In a robot's head, a servo makes the head nod, and this piece keeps radial load off the servo's output. The origin lies on the nodding axis, x along it, z up. The servo's case fills x −17 to 17 and rises to z 35; its face at x 17 has M2.5 threads at y ±12, z 32. A 20 × 27 × 4 bearing runs round the output at x 17.5 to 21.5, and a fixed yoke begins at x 23. On the far side the head's carrier plate presents its face at x −17, with M4 threads at y ±10, z 86. The servo's cable loops up to z 58 between them. A 100 N push on the head puts 280 N upright on the bearing. One per robot, 300 a year.

The bearing and the carrier lie on opposite sides of the servo, so the piece has to step over it. One strip of 4 mm 5052-H32, 38 mm wide, does that with two bends: down the servo's face at x 17 to 21, across at z 64 to 68, and up against the carrier. That leaves 2 mm to the yoke and room for the cable loop.

If the crosspiece carried the whole push alone, it would see 280 × 34 / (38 × 4² / 6) = 94 MPa, half of yield. Two screws into the servo's case share the load.

The 27 mm seat leaves 5.5 mm of metal each side. It is reamed after bending, since a bend moves a hole that was finished before, and 0.01 mm undersize so that it grips the outer ring. Below the seat the end is rounded. Anodising comes last, with fits masked.

CAD program (build123d, mm):

```python
"""Tilt cheek. The origin lies on the tilt axis. Its bearing runs round the servo's horn, so a push on the head goes past the servo's output."""

from build123d import *

SERVO = (30, 48, 34)
SERVO_HOLES = [(12, 10), (-12, 10), (12, -32), (-12, -32)]
B6704 = (20, 27, 4, 22.3)
SEAT_FIT = 0.01  # N7 seats grip the outer rings
YOKE_T = 4
CHEEK_W, CHEEK_STEP, CHEEK_TOP, CHEEK_SCREWS = 38, 68, 95, [(10, 86), (-10, 86)]
MAST_X = -SERVO[2] / 2 - YOKE_T


def shifted(points, by):
    """The line through points, moved to its left."""
    ways = [(Vector(b) - Vector(a)).normalized() for a, b in zip(points, points[1:])]
    lefts = [Vector(-w.Y, w.X) for w in (ways[0], *ways, ways[-1])]
    moved = [Vector(p) + (a + b) * by / (1 + a.dot(b)) for p, a, b in zip(points, lefts, lefts[1:])]
    return [(p.X, p.Y) for p in moved]


def outline(points, radii=()):
    """A closed sketch through points; radii pairs the number of a corner with its rounding."""
    with BuildSketch() as sketch:
        with BuildLine():
            Polyline(*points, close=True)
        make_face()
        for corner, radius in radii:
            fillet(sketch.vertices().sort_by_distance((*points[corner], 0))[0], radius)
    return sketch.sketch


def folded(t, *points):
    """Section of sheet that lies left of the line through points; bends have an inner radius of t."""
    radii = []
    for k, (a, b, c) in enumerate(zip(points, points[1:], points[2:]), 1):
        left = (Vector(b) - Vector(a)).cross(Vector(c) - Vector(b)).Z > 0
        radii += [(k, 2 * t if left else t), (-1 - k, t if left else 2 * t)]
    return outline([*points, *shifted(points, t)[::-1]], radii)


def holes(diameter, places, plane=Plane.XY, depth=40):
    """Drills that reach half the depth to each side of the plane."""
    return [plane * Pos(*p) * Cylinder(diameter / 2, depth, mode=Mode.PRIVATE) for p in places]


outer, inner = SERVO[2] / 2 + YOKE_T, MAST_X + 2 * YOKE_T
with BuildPart() as cheek:
    extrude(Plane.XZ * folded(YOKE_T, (outer, -CHEEK_W / 2), (outer, CHEEK_STEP), (inner, CHEEK_STEP), (inner, CHEEK_TOP)), CHEEK_W / 2, both=True)
    fillet(cheek.edges().filter_by(Axis.X).group_by(Axis.Z)[0], CHEEK_W / 2 - 3)
    face = Plane.YZ.offset(outer)
    add(holes(B6704[1] - SEAT_FIT, [(0, 0)], face, 10) + holes(2.9, [(x, -y) for x, y in SERVO_HOLES[2:]], face, 10), mode=Mode.SUBTRACT)
    add(holes(4.5, CHEEK_SCREWS, Plane.YZ.offset(inner), 10), mode=Mode.SUBTRACT)

result = cheek.part
```
